- Top cover of a drone's sealed body; it also ties the arm roots together and carries the battery.
- Datum: body centre, +y to the tail, underside z = 0.
- It drops through a rim 274 x 382 mm inside, which follows an outer 280 x 388 outline with corners cut 28 x 31, and comes to rest 4 mm below it.
- A foam gasket 4.5 mm wide runs along the edge, squeezed from 4.5 to 3 mm high.
- M3 fixings at: arm blocks (±108.6, ±170.9), (±116.7, ±162.0); edge (±38, ±181.5), (±127.5, ±80); leg struts (±103.1, 0); battery tray (±52, -23), (±52, 162); antenna bracket (±40, -82); standoffs (-114, -149), (106, -147), (12, -175), (-87, 16), (106, 82), (75, 160).
- A cable grommet for a 12 mm hole at (0, -108).
- Loads in plane: 200 N at each corner, up to 650 N at a leg strut; battery 55 N down.
- Outdoors, -20 to +55 °C. Low mass matters. The shop cannot cut carbon fibre.
- 250 a year.

The deck works mostly in its own plane, so a flat plate is enough. With carbon ruled out, I compare sheet aluminium and phenolic laminate. At 2 mm the area of about 1,020 cm² weighs roughly 290 g in laminate and 550 g in aluminium, so laminate wins.

Each corner's 200 N is shared by two screws. If they bear on the hole edges, 100 N on 3 x 2 mm is 17 MPa, which is low. A leg strut's 650 N would make 108 MPa, so that joint must be tested.

The outline is 273 x 381 mm with the corners cut to match, leaving 0.5 mm to the rim all round. It covers the whole gasket.

All thirty M3 holes are 3.4 mm, so one drill serves them and the plate can settle over parts fixed from below. The grommet hole is 12 mm. A router drills and profiles the plate from sheet in one setting, without dedicated tooling.

The model, in CadQuery:

```python
"""Deck."""

from math import atan2, cos, degrees, radians, sin
import cadquery as cq

CLEAR = {2.5: 2.9, 3: 3.4, 4: 4.5}  # clearance drills
BODY_W = 280
BODY_L = 388
CUT_X, CUT_Y = 28, 31  # the cut corners
BODY_Z = 457
PLATE_INSET = 3.5  # bottom plate and deck; the deck passes through the rim
FLOOR_T, DECK_T = 2, 2
FLOOR_TOP = BODY_Z  # the walls' flanges stand on the bottom plate
FLOOR_Z = FLOOR_TOP - FLOOR_T
EDGE_SCREW_INSET = 12.5
END_TABS, SIDE_TABS = (-38, 38), (-80, 80)
POSTS = [(-114, -149), (106, -147), (12, -175), (-87, 16), (106, 82), (75, 160)]  # standoffs under the deck, besides the battery tray's four
ARM_Z = 497
ARM_ANGLE = degrees(atan2(CUT_X, CUT_Y))
CORNER_X, CORNER_Y = (BODY_W - CUT_X) / 2, (BODY_L - CUT_Y) / 2
CORNERS = [(-1, -1), (1, -1), (1, 1), (-1, 1)]
BLOCK_DECK_SCREWS = [(-18, -6), (-18, 6)]
LEG_SPLAY = 9
SKID_X = 177
CAP_D = 27
SKID_Z = CAP_D / 2
LEG_SPAN = (FLOOR_Z - SKID_Z) / cos(radians(LEG_SPLAY))
LEG_X = SKID_X - LEG_SPAN * sin(radians(LEG_SPLAY))
STRUT_ROW = -4
BATTERY_Y = 72
TRAY_SCREWS = [(x, y) for x in (-52, 52) for y in (-95, 90)]  # from the battery's middle
HOUSING_SCREW_Y = -82
BRACKET_SCREWS = (-40, 40)
DECK_GROMMET = (0, -108)
HARNESS_HOLE = 12


def plan(place, points):
    """Where points of a placed piece lie, seen from above."""
    return [(place * cq.Location(cq.Vector(*p))).toTuple()[0][:2] for p in points]


def octagon(inset=0):
    """The corners of the body's outline, drawn in by inset."""
    a, b = BODY_W / 2 - inset, BODY_L / 2 - inset
    c, s = cos(radians(ARM_ANGLE)), sin(radians(ARM_ANGLE))
    reach = CORNER_X * c + CORNER_Y * s - inset
    y, x = (reach - a * c) / s, (reach - b * s) / c
    return [(a, y), (x, b), (-x, b), (-a, y), (-a, -y), (-x, -b), (x, -b), (a, -y)]


ROOTS = [cq.Location((sx * CORNER_X, sy * CORNER_Y, ARM_Z), (0, 0, degrees(atan2(sy * CUT_X, sx * CUT_Y)))) for sx, sy in CORNERS]  # x runs out along the arm
FRONT, REAR = cq.Location((0, -BODY_L / 2, BODY_Z)), cq.Location((0, BODY_L / 2, BODY_Z), (0, 0, 180))  # y points into the body
LEFT, RIGHT = cq.Location((-BODY_W / 2, 0, BODY_Z), (0, 0, -90)), cq.Location((BODY_W / 2, 0, BODY_Z), (0, 0, 90))
WALL_PLACES = (FRONT, REAR, LEFT, RIGHT)
TABS = [wall * cq.Location((x, 0, -BODY_Z)) for wall, along in zip(WALL_PLACES, (END_TABS, END_TABS, SIDE_TABS, SIDE_TABS)) for x in along]
EDGE_SPOTS = [p for tab in TABS for p in plan(tab, [(0, EDGE_SCREW_INSET)])]
BLOCK_DECK_SPOTS = [p for root in ROOTS for p in plan(root, BLOCK_DECK_SCREWS)]
TRAY_SPOTS = [(x, y + BATTERY_Y) for x, y in TRAY_SCREWS]
STANDOFF_SPOTS = POSTS + TRAY_SPOTS
LEG_SEATS = [cq.Location((0, 0, 0), (0, 0, turn)) * cq.Location((LEG_X, 0, 0)) for turn in (0, 180)]
STRUT_SPOTS = [p for seat in LEG_SEATS for p in plan(seat, [(STRUT_ROW, 0)])]
BRACKET_SPOTS = [(x, HOUSING_SCREW_Y) for x in BRACKET_SCREWS]
thickness = DECK_T
holes = [(BLOCK_DECK_SPOTS + EDGE_SPOTS + STANDOFF_SPOTS + STRUT_SPOTS + BRACKET_SPOTS, CLEAR[3]), ([DECK_GROMMET], HARNESS_HOLE)]

plate = cq.Workplane("XY").polyline(octagon(PLATE_INSET)).close().extrude(thickness)
for points, d in holes:
    plate = plate.faces(">Z").workplane(origin=(0, 0, 0)).pushPoints(points).hole(d)

result = plate
```
